- Inner frame of a child's prosthetic hand; 30 a year, dry use.
- Axes (mm): x to little finger, y to wrist, z to palm. Wrist face y=1.
- Finger joints: (-23,-79.5,13.4), (-6.2,-84.3,13), (10,-78,12), (25.5,-73,12); splay -5/-4/-2/3°, lift 3°. Tenons 6.8×4.8, root 7.9 high, 7.5–13.3 behind.
- Servos 30×10×22.5, long ends toward -y and +x: outputs (-1,-40.7,16) toward +x, (-15.5,-25.8,16) toward -y; lugs, M2: (-5.5,-30.2,11), (-5.5,-66.2,11), (-26,-21.3,19), (10,-21.3,19).
- Swivel servo 23×8×16.5, held by the deck: output (-28.4,-5.1,34) on the thumb's axis, long end toward +x and 15° down.
- Bearings Ø10×3: spool's from x=16.3; thumb's from 1.6 behind (-29.5,0,34), on an axis yawed 12°.
- 2 mm tendon liners: from x=5.8/9/12.2/15.4, y=-51.5, z=16.4 to the joints.
- Wrist stub: Ø8 pilot at x=4, z=23, with a flat 3 mm from its middle toward the back; three M2.5, radius 9.2, one straight toward the back.
- Deck, z=21: M2 at (-26.2,-10), (10.2,-13.5), (10.2,-28.5).
- Board, z=18: M2 at (23.6,-34.6), (22.3,-53).
- Palm cover: M2.5 at (-21.8,-66.8,21.9), (1.9,-66,22.8), (24,-60.3,22.7), (27,-6.5,28.6).
- Back cover: three M2, radius 16.3 about (-0.5,-25.2), first at 85°, z=3.2.
- Leads through the wrist wall: Ø3.8 sleeve at x=19.5, z=28, held by a cable tie; 7 mm ribbon from x=22.2, z=17.3, on a 1.5 mm rubber pad.
- Loads: 0.77 N m per finger root, 2 N m at wrist.

So many seats at odd angles in one piece, thirty times a year, call for printing. I sinter it in PA12, lying on its floor. Most pockets and grooves open toward the palm, so the powder is easy to brush out.

The floor is 2.2 mm thick, with two windows; the wells of the two servos' spools also break through it, over 11.2 × 8 mm and 14 × 5.5 mm. The wrist wall is 4 mm, the full length of an M2.5 insert: 2 N m on three screws, tilting about a 24 mm face, pulls up to 80 N on one of them.

Each finger socket has 0.15 mm of play round its tenon, and a hole for a lock pin driven from the back.

The liners lie in open grooves and are threaded by hand under short bridges, which hold them down. Ahead of the spool a comb with 1.4 mm slits and a cross pin leads the tendons in straight.

The spool's bearing seat is open toward the palm and leaves 0.1 mm round the bearing for epoxy, because the servo already fixes the shaft's line. The thumb's bearing seat is bored.

The model, in build123d:

```python
"""Chassis."""

import math
from functools import cache
from build123d import *

WALL = 1.6
GAP = 0.2  # between printed pieces that stand still
LEAD = 0.3  # lead-in of seats and sockets
INSERT_WALL = 1.0  # a heat-set insert is so much wider than its thread
WRIST_Y, WRIST_WALL = 1, 4
PALM_ROWS = [
    (WRIST_Y, -34, 31.5, 7, 37.2, 4, 0.13, (3.4, 9, 4.5)),
    (-8, -33.1, 33.2, 5.6, 37.3, 3.1, 0.13, (3.4, 9.1, 4.5)),
    (-17, -32, 34.4, 4.6, 37, 1.7, 0.15, (3.4, 8.9, 4.5)),
    (-26, -31.1, 35, 4, 35.6, 0.1, 0.17, (3.5, 8.1, 4.5)),
    (-35, -30.6, 35.2, 3.9, 32.6, -0.4, 0.12, (3.6, 6.5, 4.5)),
    (-44, -30.4, 35.3, 4, 29.7, -0.6, 0.05, (3.9, 5.1, 4.5)),
    (-53, -30.1, 35.1, 4.2, 27.8, -0.9, 0.02, (4.2, 4.6, 4.5)),
    (-62, -29.7, 34.4, 4.3, 26.3, -1.3, 0.01, (4.6, 4.3, 4.5)),
    (-71, -29.2, 33.3, 4.6, 24.9, -1.5, 0.01, (4.8, 4.2, 4.5)),
    (-80, -28.7, 32, 4.9, 23.5, -1.5, 0.01, (5, 4.2, 4.5)),
]
NOSE_Y = 7
EMBLEM_AT = (-0.5, -25.2)
EAR_CIRCLE = 16.3
EAR_Z = 1.6
EAR_TURN = 85
PALM_SCREWS = [(-21.8, -66.8, 24.5), (1.9, -66, 25.4), (24, -60.3, 25.3), (27, -6.5, 31.2)]
PAD_DEPTH, POST_R = 2.6, 2.9
STUB_AT = (4, 23)
STUB_CIRCLE = 9.2
STUB_SPIGOT = 8
LONG, SHORT = 30.5, 28.5
TIP, LITTLE_TIP = 17, 15.5
FINGERS = {
    "index": ((-23, -79.5, 13.4), -5, SHORT, 20, TIP),
    "middle": ((-6.2, -84.3, 13), -4, LONG, 21.5, TIP),
    "ring": ((10, -78, 12), -2, LONG, 20, TIP),
    "little": ((25.5, -73, 12), 3, SHORT, 19, LITTLE_TIP),
}
FINGER_LIFT = 3
CHEEK_IN = 3.7
TONGUE_HALF = 3.4
SEAT_Y, TENON_L, TENON_Z, TENON_PLAY = 7.5, 5.8, (-2.6, 2.2), 0.15  # knuckles plug into the chassis
COLLAR = (5.6, 5.8)
HAUNCH_Z = 5.3
HAUNCH_END = 11
LOCK_AT = (-1.6, 9.7, -4.8)
LOCK_D = 1.5
KNOT = 3.4
LINER_WAY = 2.4
LINER_Z = 3.4
LINER_BENDS = {"index": (-65, 6.9, (9, 7)), "middle": (-62.5, 4.5, (8, 8)), "ring": (-59, 4, (15, 15)), "little": (-56.3, 4.6, (7, 7))}
SWIVEL_AT = (-29.5, 0, 34)
SWIVEL_YAW = 12
CRANK_Y = (1, 10)
HUB_BOSS = 12.6
HUB_RACE_Y = 1.6
DRIVE_BEARING = (6, 10, 3)
OUTER_SHOULDER = 8.6
RELIEF = 0.3
PRESS = 0.04
GLUE_GAP = 0.04
BED = 0.1
SERVO = (30, 10, 22.5, 7.5, 1.3, 5, 4.5)
MICRO = (23, 8, 16.5, 4.2, 1, 4, 4)
SERVO_LUGS = [(10.5, -5, -4.5), (-25.5, -5, -4.5)]
LUG_T = 2
LUG_R = 2.6
FLOOR_Z, SERVO_Z, DECK_Z, KNUCKLE_WALL_Z = (8.8, 11), 16, (21, 23), 20
FINGER_SERVO_AT, THUMB_SERVO_AT, MICRO_Y, MICRO_DROOP = (-1, -40.7, SERVO_Z), (-15.5, -25.8, SERVO_Z), -5.2, 15
DECK_SCREWS = [(-26.2, -10), (10.2, -13.5), (10.2, -28.5)]
FINGER_DRUM = (6.4, 16.8)
JOURNAL_FROM = 17.3
SPOOL_WELL = 14
THUMB_SPOOL_D = 11
THUMB_WELL, THUMB_KNOT_ROOM = 6, 7.6
COMB_Y, COMB_X, COMB_Z, COMB_SLIT, LINER_FROM = (-56, -47.5), (5.8, 9, 12.2, 15.4), 16.4, 1.4, -51.5
COMB_PIN, COMB_PIN_Y = (2, 14), -49.4  # the tendons pass under it, and so enter their liners straight
BOARD_Z = 18
BOARD_SCREWS = [(23.6, -34.6), (22.3, -53)]
SLEEVE_AT, LEAD_SLEEVE_D = (19.5, 28), 3.8
TIE_Y = -2.8
RIBBON_Z, RIBBON_PAD_X, RIBBON_PAD_T = 17.3, (22, 28), 1.5  # the pad is 2 thick before it is squeezed
TENDON_D = 0.4
RIBBON_WIRE = 1
SWIVEL = Pos(*SWIVEL_AT) * Rot(0, 0, SWIVEL_YAW)
KNUCKLE = {n: Pos(*f[0]) * Rot(0, 0, f[1]) * Rot(-FINGER_LIFT, 0, 0) for n, f in FINGERS.items()}
FINGER_SERVO = Plane(FINGER_SERVO_AT, (0, 1, 0), (1, 0, 0)).location
THUMB_SERVO = Plane(THUMB_SERVO_AT, (-1, 0, 0), (0, -1, 0)).location
MICRO_SERVO = SWIVEL * Rot(0, MICRO_DROOP, 0) * Plane((0, MICRO_Y, 0), (-1, 0, 0), (0, 1, 0)).location
FROM_X = Rot(0, -90, 0)
TO_Y = Rot(-90, 0, 0)
FROM_Y = Rot(90, 0, 0)
DOWN = Rot(180, 0, 0)
STUB = Pos(STUB_AT[0], WRIST_Y, STUB_AT[1]) * TO_Y
STUB_BOLTS = [Rot(0, 0, a) * Pos(0, -STUB_CIRCLE, 0) for a in (60, 180, 300)]
EARS = [Pos(*(Pos(*EMBLEM_AT) * Rot(0, 0, EAR_TURN + a) * Pos(EAR_CIRCLE, 0, EAR_Z)).position) for a in (0, 120, 240)]
LUG_SEATS = [
    *(FINGER_SERVO * Pos(*p) * TO_Y for p in SERVO_LUGS),
    *(THUMB_SERVO * Pos(*p) * Pos(0, LUG_T, 0) * FROM_Y for p in SERVO_LUGS),
]
HUB_SEAT = SWIVEL * Pos(0, HUB_RACE_Y + DRIVE_BEARING[2], 0) * TO_Y
COMB_SIDES = COMB_X[0] - LINER_WAY, COMB_X[-1] + LINER_WAY
COMB_PIN_Z = COMB_Z + (COMB_PIN[0] + TENDON_D) / 2
COMB_PIN_SEAT = Pos(COMB_SIDES[0], COMB_PIN_Y, COMB_PIN_Z) * FROM_X
RIBBON_PAD_Z = RIBBON_Z - RIBBON_WIRE / 2 - RIBBON_PAD_T - 0.02


def at(place, x=0, y=0, z=0):
    return (place * Pos(x, y, z)).position


def block(x, y, z):
    """A box between two values of each coordinate."""
    return Solid.make_box(x[1] - x[0], y[1] - y[0], z[1] - z[0], Plane((x[0], y[0], z[0])))


def rod(d, start, end):
    run = Vector(end) - Vector(start)
    return Solid.make_cylinder(d / 2, run.length, Plane(start, z_dir=run))


def turned(profile):
    """A body of revolution about z, from (radius, z) corners."""
    with BuildPart() as body:
        with BuildSketch(Plane.XZ):
            Polygon(*profile, align=None)
        revolve(axis=Axis.Z)
    return body.part


@cache
def bore(d, depth, lead=LEAD, through=False):
    """A hole from z = 0 down, with a lead-in at its mouth, or at both if it goes through."""
    r = d / 2
    floor = [(r, lead - depth), (r + lead, -depth)] if through else [(r, -depth)]
    return turned([(0, 0), (r + lead, 0), (r, -lead), *floor, (0, -depth)])


def insert_hole(thread, length):
    return bore(thread + INSERT_WALL, length + 1, 0.15)


def section(y, left, right, back, palm, lean, fall, fullness, count, step):
    """A closed outline across y. Fullness of the back and of both palm corners: 2 is an ellipse, 8 nearly square."""
    points = []
    for k in range(count):
        across, up = math.sin(2 * math.pi * k / count), -math.cos(2 * math.pi * k / count)
        n = fullness[0 if up < 0 else 1 if across < 0 else 2]
        reach = (abs(across) ** n + abs(up) ** n) ** (-1 / n)
        u, w = across * reach, up * reach
        x = left + (right - left) * (u + 1) / 2 - lean * w * (1 - u) / 2
        points.append((x, y, back + (palm - fall * x - back) * (w + 1) / 2))
    points = [Vector(p) for p in points]
    slopes = [(points[k - 2] - points[k - 1] * 8 + points[(k + 1) % count] * 8 - points[(k + 2) % count]) / 12 for k in range(count)]
    runs = [[k % count for k in range(start, start + step + 1)] for start in range(step // 2, count, step)]
    return Face(Wire([Edge.make_spline([points[k] for k in run], [slopes[run[0]], slopes[run[-1]]], parameters=list(range(step + 1)), scale=False) for run in runs]))


def tenon_side(start, end, play=0):
    """The outline of a tenon with its haunches, or of its socket."""
    low, high, root = TENON_Z[0] - play, TENON_Z[1] + play, HAUNCH_Z + play
    with BuildSketch(Plane.YZ) as side:
        Polygon((start, low), (end, low), (end, high), (HAUNCH_END + play, high), (SEAT_Y + play, root), (start, root), align=None)
    return side.sketch


@cache
def palm_body(inset=0, side=0):
    """The outer shape, or a room that lies so far inside it, and at the sides further still."""
    rows = [(y + (0.5 if inset and y == WRIST_Y else 0), left + inset + side, right - inset - side, back + inset, palm - inset * 1.03, *rest) for y, left, right, back, palm, *rest in PALM_ROWS]
    sections = [section(*row, 48, 4) for row in rows]
    with BuildPart() as body:
        for k in range(0, len(rows) - 1, 3):
            loft(sections[k : k + 4])
    return body.part


def crank_room():
    return SWIVEL * rod(31, (0, CRANK_Y[0] - 0.4, 0), (0, 8, 0))


def liner_corners(name):
    """From its shoulder in the comb to the finger's knuckle, in one plane."""
    x, (y, behind, _) = COMB_X[list(FINGERS).index(name)], LINER_BENDS[name]
    corner, end = (at(KNUCKLE[name], 0, SEAT_Y + back, LINER_Z) for back in (behind, 0))
    fall = (end.Z - COMB_Z) / (end.Y - LINER_FROM)
    return [Vector(px, py, COMB_Z + fall * (py - LINER_FROM)) for px, py in ((x, LINER_FROM), (x, y), (corner.X, corner.Y), (end.X, end.Y))]


def liner_path(name, in_plan=False):
    with BuildLine() as path:
        FilletPolyline(*[(p.X, p.Y, 0 if in_plan else p.Z) for p in liner_corners(name)], radius=LINER_BENDS[name][2])
    return path.wire()


def liner_groove(name):
    """Open from above, except where the comb, the screw posts and the socket's roof bridge it and keep the liner down."""
    (start, bend, *_), plan = liner_corners(name), liner_path(name, True)
    slope = Plane(start, z_dir=(bend - start).cross(Axis.X.direction))
    with BuildPart() as bridges:
        add([block((-40, 40), (LINER_FROM - 2.5, 0), (0, 30)), KNUCKLE[name] * block((-8, 8), (0, SEAT_Y + TENON_L), (-8, 15))])
        add([rod(2 * POST_R + GAP, (x, y, 0), (x, y, 30)) for x, y, _ in PALM_SCREWS[:3]])
        split(bisect_by=slope.offset(LINER_WAY / 2), keep=Keep.TOP)
    with BuildPart() as groove:
        with BuildSketch(Plane(plan @ 0, (1, 0, 0), plan % 0)):
            Rectangle(LINER_WAY, 25, align=(Align.CENTER, Align.MIN))
        sweep(path=plan)
        split(bisect_by=slope.offset(-LINER_WAY / 2), keep=Keep.TOP)
        add(bridges.part, mode=Mode.SUBTRACT)
    return groove.part


def servo_room(sizes, play=GAP):
    length, thick, high, axis = sizes[:4]
    return block((axis - length - play, axis + play), (-thick / 2, thick / 2), (-high - play, play))


wrist, bottom, floor = WRIST_Y - WRIST_WALL, *FLOOR_Z
spool_y, seat = FINGER_SERVO_AT[1], FINGER_SERVO_AT[0] + JOURNAL_FROM
runs = {n: (-45 if n == "index" else at(p, -4.6, SEAT_Y).X, 45 if n == "little" else at(p, 4.6, SEAT_Y).X) for n, p in KNUCKLE.items()}
front, rear = ([(x, FINGERS[n][0][1] + dy) for n, run in runs.items() for x in run] for dy in (NOSE_Y + 0.3, NOSE_Y + 4))
with BuildPart() as chassis:
    add(block((-40, 40), (wrist, WRIST_Y), (0, 45)))  # wrist wall
    with BuildSketch(Plane.XY.offset(bottom)):  # floor, with windows
        Polygon((-40, 0), (-40, -80), (26.5, -80), (26.5, -31.6), (19, -24), (19, 0), align=None)
        with Locations((-8, -13.5), (-12.5, -49)):
            RectangleRounded(17, 16, 3, mode=Mode.SUBTRACT)
    extrude(amount=floor - bottom)
    with BuildSketch():  # knuckle wall
        Polygon(*rear, (45, -90), (-45, -90), align=None)
    extrude(amount=KNUCKLE_WALL_Z)
    with Locations(*KNUCKLE.values()):
        add(block((-5.4, 5.4), (SEAT_Y, SEAT_Y + TENON_L), (-8, 6.4)))
    add([block((-40, -23), (-32, wrist), (bottom, DECK_Z[0])), block((-40, -23), (-72, -32), (bottom, SERVO_Z))])  # rails
    add([block((7, 13.2), (-31.6, wrist), (bottom, DECK_Z[0])), block((seat - 0.2, seat + 3.4), (-70, -31.6), (bottom, 13.4)), block((seat - 0.2, seat + 3.4), (-60, spool_y), (bottom, SERVO_Z + 1))])
    add([block((-24, -9), (-65, -62), (bottom, 13.5)), block((-1, 0.6), (-63.4, -47), (bottom, 13))])
    add(block((seat - 0.2, seat + 3.4), (spool_y - 6.8, spool_y + 6.8), (bottom, SERVO_Z + 4)))  # pedestal of the spool's bearing
    add(block(COMB_SIDES, COMB_Y, (bottom, KNUCKLE_WALL_Z)))  # the comb, and the blocks that back the bends of the liners
    add([block((-0.6, COMB_SIDES[1]), (-74, COMB_Y[0]), (bottom, KNUCKLE_WALL_Z)), block((17, 26.5), (-66, COMB_Y[0]), (bottom, BOARD_Z - 0.4)), block((-24, -14), (-72, -64), (bottom, KNUCKLE_WALL_Z))])
    add([rod(2 * POST_R - 0.4, (x, y, bottom), (x, y, BOARD_Z)) for x, y in BOARD_SCREWS])
    add(block((13, 14.6), (-26, -12), (bottom, BOARD_Z)))  # ledge under the board
    add([rod(2 * POST_R, (x, y, z - PAD_DEPTH - 5.4), (x, y, z - PAD_DEPTH)) for x, y, z in PALM_SCREWS])
    add([block((x - 2, x + 2), (y - 6, y), (z - PAD_DEPTH - 5, KNUCKLE_WALL_Z)) for x, y, z in PALM_SCREWS[1:2]])
    x, y, z = PALM_SCREWS[3]
    add(block((x - 2.5, x + 2.5), (y, wrist), (z - PAD_DEPTH - 5.4, z - PAD_DEPTH - 0.4)))
    add([rod(2 * POST_R, at(s, z=-3.8), at(s)) for s in LUG_SEATS[:2]])
    with BuildSketch():  # ahead of the knuckle wall, and where the back cover's rim passes the front corner
        Polygon(*front, (45, -90), (-45, -90), align=None)
        Polygon((31.6, -50), (45, -50), (45, -90), (30, -90), (30, -66), align=None)
    extrude(amount=40, mode=Mode.SUBTRACT)
    add(crank_room(), mode=Mode.SUBTRACT)
    add(SWIVEL * rod(HUB_BOSS, (0, -1, 0), (0, CRANK_Y[0], 0)))
    add(palm_body(WALL + GAP, 0.5), mode=Mode.INTERSECT)
    add(SWIVEL * rod(HUB_BOSS, (0, CRANK_Y[0] - GAP, 0), (0, HUB_RACE_Y + DRIVE_BEARING[2], 0)))  # boss of the thumb's bearing
    with Locations(HUB_SEAT):
        add([bore(DRIVE_BEARING[1] - PRESS, DRIVE_BEARING[2]), bore(OUTER_SHOULDER, DRIVE_BEARING[2] + RELIEF), bore(DRIVE_BEARING[0] + 0.8, 9)], mode=Mode.SUBTRACT)
    add([rod(2 * POST_R, at(e, z=WALL), at(e, z=bottom - EAR_Z + 1.5)) for e in EARS])  # feet
    with Locations(FINGER_SERVO, THUMB_SERVO):
        add(servo_room(SERVO), mode=Mode.SUBTRACT)
    with Locations(LUG_SEATS):
        add([insert_hole(2, 3), block((-3.3, 3.3), (-LUG_R - GAP, LUG_R + GAP), (0, 4))], mode=Mode.SUBTRACT)
    with Locations(FINGER_SERVO):  # well of the spool, and the open seat in which its bearing is bedded once the servo is screwed down
        bed, well, ends = DRIVE_BEARING[1] / 2 + BED, (FINGER_DRUM[0] - 0.5, JOURNAL_FROM - 0.2), (JOURNAL_FROM - 1, JOURNAL_FROM + 4)
        add([rod(SPOOL_WELL, (0, 0, well[0]), (0, 0, well[1])), block((-4, 4), (-9, 0), well)], mode=Mode.SUBTRACT)
        add([rod(2 * bed, (0, 0, ends[0]), (0, 0, ends[1])), block((-bed - 0.05, bed + 0.05), (0.5, 9), ends)], mode=Mode.SUBTRACT)
    with Locations(THUMB_SERVO):  # the spool's well and the recess for its knot leave the foot under them whole
        add([block((-7, 7), (-8, SERVO_Z - bottom), (0.5, THUMB_WELL)), rod(THUMB_SPOOL_D, (0, 0, 0.5), (0, 0, THUMB_KNOT_ROOM))], mode=Mode.SUBTRACT)
    add(block((6.5, 11.6), (-9.5, wrist - 0.8), (floor, 25)), mode=Mode.SUBTRACT)  # the thumb servo's lead rises here
    with Locations(MICRO_SERVO):
        add([block((MICRO[3] - MICRO[0] - 0.3, 12), (-4.3, 25), (-MICRO[2], 0.3)), block((-4.2, 12), (-4.3, 25), (0, MICRO[6] + 0.4))], mode=Mode.SUBTRACT)
    end = SEAT_Y + TENON_L
    with BuildPart(mode=Mode.PRIVATE) as socket:
        extrude(tenon_side(0, end + 0.3, TENON_PLAY), amount=TONGUE_HALF + TENON_PLAY, both=True)
        add(block((-CHEEK_IN, CHEEK_IN), (0, SEAT_Y), (-12, COLLAR[1] + GAP)))
    with Locations(*KNUCKLE.values()):  # sockets of the knuckles
        add(socket.part, mode=Mode.SUBTRACT)
        add(block((-1.2, KNOT - 0.8), (end, end + KNOT), (-2.1, KNOT - 1.7)), mode=Mode.SUBTRACT)  # the elastic's knot lies here
        x, y, _ = LOCK_AT  # a punch drives the pin out from above
        add([rod(LOCK_D, (x, y, -10), (x, y, 0)), rod(1.1, (x, y, 0), (x, y, 9))], mode=Mode.SUBTRACT)
    add([liner_groove(name) for name in FINGERS], mode=Mode.SUBTRACT)
    add([block((x - COMB_SLIT / 2, x + COMB_SLIT / 2), (LINER_FROM - GAP, COMB_Y[1] + 1), (COMB_Z - COMB_SLIT / 2, 25)) for x in COMB_X], mode=Mode.SUBTRACT)
    with Locations(COMB_PIN_SEAT):
        add(bore(COMB_PIN[0] + GLUE_GAP, COMB_PIN[1] + 3, 0.2), mode=Mode.SUBTRACT)
    for k, (x, y, z) in enumerate(PALM_SCREWS):  # the first hole opens into the index liner's groove
        add(Pos(x, y, z - PAD_DEPTH) * bore(2.5 + INSERT_WALL, 4.2 if k else 5, 0.15), mode=Mode.SUBTRACT)
    with Locations([STUB * b for b in STUB_BOLTS]):
        add(insert_hole(2.5, 4), mode=Mode.SUBTRACT)
    with Locations([(x, y, DECK_Z[0]) for x, y in DECK_SCREWS], [(x, y, BOARD_Z) for x, y in BOARD_SCREWS], [e * Pos(0, 0, WALL) * DOWN for e in EARS]):
        add(insert_hole(2, 3), mode=Mode.SUBTRACT)
    with BuildSketch(Plane(STUB)):  # pilot of the wrist stub
        Circle(STUB_SPIGOT / 2)
        with Locations((0, STUB_SPIGOT - 1)):
            Rectangle(STUB_SPIGOT, STUB_SPIGOT, mode=Mode.SUBTRACT)
    extrude(amount=-WRIST_WALL, mode=Mode.SUBTRACT)
    with BuildSketch(Plane.XZ.offset(-WRIST_Y)):  # the leads lie in notches that the covers close
        with Locations((SLEEVE_AT[0], SLEEVE_AT[1] + 5)):
            SlotCenterToCenter(10, LEAD_SLEEVE_D + 0.4, rotation=90)
        with Locations((RIBBON_PAD_X[0] - 0.4, RIBBON_PAD_Z)):
            Rectangle(20, RIBBON_PAD_T + RIBBON_WIRE + 0.04, align=Align.MIN)
    extrude(amount=WRIST_WALL, mode=Mode.SUBTRACT)
    add(block((SLEEVE_AT[0] - 3.2, SLEEVE_AT[0] + 3.2), (wrist, TIE_Y + 2.4), (SLEEVE_AT[1] - 7.5, 45)), mode=Mode.SUBTRACT)  # the cable tie bears here

result = chassis.part
```
